Closes the top of the cloth skirt round a robot's base, so that spray can't fall inside. This part, the base and the skirt stand still, but the robot's turret turns close above them: the hem of its own cloth passes 8.5 mm over this part, and the tip of its stop pin 11.5 mm over it. Positions are from the base's upright axis.
- Inner edge: the round neck of the base, 469 mm in diameter, held by a strap that is sewn to this part.
- Outer edge: the skirt's top hem, a flat oval about 963 mm long and 653 mm wide, reaching 327 mm forward and 637 mm back. The skirt opens along a seam at the front.
- A steel stop block, 50 mm fore and aft by 280 mm across, stands up through it, centred 318 mm behind the axis.
- It must go on and come off with the robot assembled.
- 2,000 a year.

With neck and hem at the same height, this can be one flat layer of cloth with no shaping. I use 1.5 mm coated fabric, which sheds spray and can be sewn to both the hem and the strap. An outer edge flush with the skirt's outside would leave only the hem's own 1.5 mm to stitch through. So the outline is 10 mm larger all round, and this margin is turned down over the skirt's outside and sewn to it, so that spray runs off the lap and not into it. It has a 6 mm wide notch at the front and rear, where the skirt's own seams stand out 5 mm. The model shows the margin flat, as it is cut.

The robot stands in the middle and can't be lifted out, so the ring has to open. A 1 mm slit runs from the neck hole to the front edge, in line with the skirt's own seam, and both close together. Its edges stand 1 mm apart, and with nothing behind them spray would get through. So a strip of the same cloth, 30 mm wide, is sewn under one edge. It laps 17 mm under the other and holds it with 16 mm hook-and-loop tape. The strip ends just inside the skirt, with 2 mm of the slit left bare beyond it.

The neck hole is 470 mm, about half a millimetre clear all round, since the strap does the sealing. The opening for the stop block is 53 x 283 mm with 3 mm corners. It leaves 1.5 mm on each side, and about 57 mm of cloth between it and the neck hole. Left open, that 1.5 mm gap, about 10 cm² in all, would let spray fall in round the block. So a lip of 1 mm rubber sheet is sewn under the cloth round this opening. The lip's own opening is 46 x 276 mm, 2 mm less than the block on each side, so that it presses on the steel all round. Outline, holes and slit are all cut by laser in one pass, before the strip and the lip are sewn on.

The model, in CadQuery:

```python
"""Skirt collar."""

import math
import cadquery as cq


def sin(angle):
    return math.sin(math.radians(angle))


def cos(angle):
    return math.cos(math.radians(angle))


def spaced(count, first=0):
    return tuple(first + 360 * k / count for k in range(count))


def pairwise(items):
    items = list(items)
    return list(zip(items, items[1:]))


FOOT = 680
BASE_NECK = 470
DOG_AT = (-318, 0)
DOG_W = 50
DOG_FOOT = 280
CLOTH = 1.5
CLOTH_STEP = 62
SLIT = 1
FOLD_W = 70  # to each side of a crease
WELT_DRAFT = 0.11  # the least slope of the cloth beside the ridge
SQUARE = (9, 9, 9, 9)
SKIRT_TOP = 945
FACETS = 48  # round the skirt
SKIRT = [  # its sections
    (358, 778, -470, 778, -360, 0, 360, SQUARE),
    (350, 830, -560, 830, -350, 0, 350, (5, 3, 3, 5)),
    (335, 900, -625, 900, -335, 0, 335, (3, 2.4, 2.4, 3)),
    (325, SKIRT_TOP, -635, SKIRT_TOP, -325, 0, 325, (2.6, 2.2, 2.2, 2.6)),
]
FOLDS = [  # from, to, height
    ((-150, -330, 940), (180, -270, 940), 12), ((180, -270, 940), (340, -100, 850), 16), ((-20, -350, 840), (120, -290, 940), 14),
    ((350, -60, 800), (330, 190, 860), 14), ((-300, 340, 930), (-80, 360, 790), 16), ((60, 340, 930), (280, 350, 790), 14),
]


def between(rows, step):
    """Rows of numbers at steps of about this length, on curves through the given rows that never overshoot them."""
    spans = [max(math.dist(a[:2], b[:2]), math.dist(a[2:4], b[2:4])) for a, b in pairwise(rows)]
    rates = [[(v - u) / h for u, v in zip(a, b)] for (a, b), h in zip(pairwise(rows), spans)]
    slopes = [rates[0], *([2 * p * q / (p + q) if p * q > 0 else 0 for p, q in zip(a, b)] for a, b in pairwise(rates)), rates[-1]]
    run, out = [0], []
    for span in spans:
        run.append(run[-1] + span)
    count = round(run[-1] / step)
    for i in range(count):
        s = run[-1] * i / count
        k = sum(start <= s for start in run) - 1
        t, h = (s - run[k]) / spans[k], spans[k]
        out.append([(1 + 2 * t) * (1 - t) ** 2 * a + t * (1 - t) ** 2 * h * p + t * t * (3 - 2 * t) * b + t * t * (t - 1) * h * q for a, b, p, q in zip(rows[k], rows[k + 1], slopes[k], slopes[k + 1])])
    return [*out, list(rows[-1])]


def hoop(row, count):
    xa, za, xb, zb, y0, ridge, y1, *full = row
    middle, half, points = cq.Vector((xa + xb) / 2, ridge, (za + zb) / 2), cq.Vector((xa - xb) / 2, 0, (za - zb) / 2), []
    for a in spaced(count):
        n = full[int(a // 90)]
        reach = (abs(cos(a)) ** n + abs(sin(a)) ** n) ** (-1 / n)
        points.append(middle + half * (reach * cos(a)) + cq.Vector(0, reach * sin(a) * (y1 - ridge if a < 180 else ridge - y0), 0))
    return points


def outward(grid, i, j, hem):
    """The cloth's normal at a point of its net; at a hem or seam it lies in that plane."""
    row = grid[i]
    along = row[(j + 1) % len(row)] - row[j - 1]
    if hem:
        return along.cross((row[0] - row[len(row) // 2]).cross(cq.Vector(0, 1, 0))).normalized()
    return along.cross((grid[i + 1][j] - row[j]).normalized() + (row[j] - grid[i - 1][j]).normalized()).normalized()


def net():
    """The skirt's rows of points with the folds, and the triangles along its top hem."""
    count = FACETS
    slack = [hoop(row, count) for row in between([(*row[:7], *row[7]) for row in SKIRT], CLOTH_STEP)]
    last, grid, creases = len(slack) - 1, [list(row) for row in slack], set()
    cells = [(i, j) for i in range(last + 1) for j in range(count)]
    raised = dict.fromkeys(cells, 0)

    def surface(u, v):
        i, j = min(int(u), last - 1), math.floor(v)
        low, high = (row[j % count] + (row[(j + 1) % count] - row[j % count]) * (v - j) for row in slack[i : i + 2])
        return low + (high - low) * (u - i)

    spots = {(i, j): slack[i][j].toTuple() for i, j in cells}
    for *ends, high in FOLDS:  # each fold draws the nearest points onto its line, and lifts them
        (i0, j0), (i1, j1) = (min(cells, key=lambda cell: math.dist(spots[cell], end)) for end in ends)
        rise, turn = i1 - i0, (j1 - j0 + count // 2) % count - count // 2
        steps = max(abs(rise), abs(turn), 1)
        line = [(i0 + rise * k / steps, j0 + turn * k / steps) for k in range(steps + 1)]
        chain = [(round(u), round(v) % count) for u, v in line]
        creases |= {frozenset(pair) for pair in pairwise(chain) if pair[0] != pair[1]}
        for k, ((i, j), (u, v)) in enumerate(zip(chain, line)):
            if 0 < i < last and abs(outward(slack, i, j, False).y) > 0.3 and not raised[i, j]:
                grid[i][j], raised[i, j] = surface(u, v), high * sin(180 * (k + 0.5) / (steps + 1)) ** 0.7
    ridges = [
        ((grid[i][j] + (grid[k][m] - grid[i][j]) * t).toTuple(), raised[i, j] * (1 - t) + raised[k, m] * t)
        for (i, j), (k, m) in creases
        for t in (0, 0.25, 0.5, 0.75, 1)
    ]

    def swell(spot):
        return max(high * max(1 - math.dist(spot, top) / FOLD_W, 0) ** 1.5 for top, high in ridges)

    def sideways(i, j):
        return cq.Vector(0, max(min(2.5 * outward(slack, i, j, True).y, 1.2), -1.2) * (0 < i < last), 0)

    inner = [[p + sideways(i, j) * swell(p.toTuple()) for j, p in enumerate(row)] for i, row in enumerate(grid)]
    for i, row in enumerate(inner):  # the seams draw the ridge out
        for ridge in (0, count // 2):
            out = (row[ridge] - row[ridge - count // 2]).normalized()
            for way in (1, -1):
                for j, k in pairwise((ridge + way * step) % count for step in range(count // 4 - 2, -1, -1)):
                    rises = [slack[n][m] - slack[i][m] for n in (i - 1, i + 1) if 0 <= n <= last for m in (j, k)]
                    lean = min(abs(cq.Vector(rise.x, 0, rise.z).normalized().cross(out).y) for rise in rises)
                    row[k] += out * max(WELT_DRAFT * abs(row[k].y - row[j].y) / lean - (row[k] - row[j]).dot(out), 0)

    def span(p, q):
        return 0 if frozenset((p, q)) in creases else (inner[p[0]][p[1]] - inner[q[0]][q[1]]).Length

    triangles = []
    for j in range(count):
        i = last - 1
        a, b, c, d = (i, j), (i, (j + 1) % count), (i + 1, (j + 1) % count), (i + 1, j)
        triangles += [(a, b, c), (a, c, d)] if span(a, c) <= span(b, d) else [(a, b, d), (b, c, d)]
    return inner, triangles


def drape(whole, triangles, half):
    """The outside of the top hem of one of the skirt's two panels, which meet along its ridge."""
    count, last = FACETS, len(whole) - 1
    start, wide, side = half * count // 2, count // 2, cq.Vector(0, CLOTH - 2 * CLOTH * half, 0)
    inner = [(row + row)[start : start + wide + 1] for row in whole]
    normals = [[] for _ in range(wide + 1)]
    for triangle in triangles:
        triangle = [(i, (j - start) % count) for i, j in triangle]
        if all(j <= wide for _, j in triangle):
            p, q, r = (inner[i][j] for i, j in triangle)
            for i, j in triangle:
                if i == last:
                    normals[j].append((q - p).cross(r - p).normalized())

    low, high = inner[-1], []
    across = (low[0] - low[-1]).cross(side).normalized()
    for p, around in zip(low, normals):
        way = sum(around, cq.Vector())
        way -= across * way.dot(across)  # a hem is cut in one plane
        leans = [way.dot(n) for n in around]
        high.append(p + way * (2 * CLOTH / (max(leans) + min(leans))))
    for ridge, beside in ((0, 1), (-1, -2)):
        climb = high[beside] - high[ridge]
        high[ridge] += climb * ((low[ridge] + side - high[ridge]).y / climb.y)
    return high


NECK_AT_COLLAR = BASE_NECK - 1.3
HEM_LAP, NOTCH = 10, 6  # the margin that is turned down over the skirt, drawn flat, and its gap at each of the skirt's seams
TAPE_T = 2.5  # hook-and-loop tape between strip and collar; not drawn
STRIP = [  # (y, z) of the cloth under the slit: sewn on at the right, and lapping under the left edge
    (-10, 0), (-1, 0), (-1, -TAPE_T), (17.5, -TAPE_T), (17.5, -TAPE_T - CLOTH), (-1 - CLOTH, -TAPE_T - CLOTH), (-1 - CLOTH, -CLOTH), (-10, -CLOTH),
]
LIP_T, LIP_SEAM, LIP_GRIP = 1, 12, 2  # rubber round the stop block: its width under the cloth, and how far the block spreads it on each side

whole, triangles = net()
hem = [p for half in (0, 1) for p in drape(whole, triangles, half)]
margin = [p + (b - a).cross(cq.Vector(0, 0, 1)).normalized() * HEM_LAP for a, p, b in zip([hem[-1], *hem], hem, [*hem[1:], hem[0]])]
front, rear = hem[0].x, hem[len(hem) // 2].x


def block(extra, z, thick):
    """The stop block's outline, larger by this much overall."""
    return (
        cq.Workplane("XY", origin=(*DOG_AT, z))
        .rect(DOG_W + extra, DOG_FOOT + extra)
        .extrude(thick)
        .edges("|Z")
        .fillet(3)
    )


collar = cq.Workplane("XY").polyline([(p.x, p.y) for p in margin]).close().extrude(CLOTH)
neck = cq.Workplane("XY").circle((NECK_AT_COLLAR + 1) / 2).extrude(CLOTH)
notches = (
    cq.Workplane("XY")
    .pushPoints([(front + HEM_LAP, 0), (rear - HEM_LAP, 0)])
    .rect(2 * HEM_LAP, NOTCH)
    .extrude(CLOTH)
)
slit = cq.Workplane("XY").center(FOOT / 2, 0).rect(FOOT, SLIT).extrude(CLOTH)
collar = collar.cut(neck).cut(notches).cut(slit).cut(block(3, 0, CLOTH))

strip_start = BASE_NECK / 2 + 1
strip = (
    cq.Workplane("YZ")
    .workplane(offset=strip_start)
    .polyline(STRIP)
    .close()
    .extrude(front - CLOTH - 2 - strip_start)
)
lip = block(3 + 2 * LIP_SEAM, -LIP_T, LIP_T).cut(block(-2 * LIP_GRIP, -LIP_T, LIP_T))

result = collar.union(strip).union(lip)
```
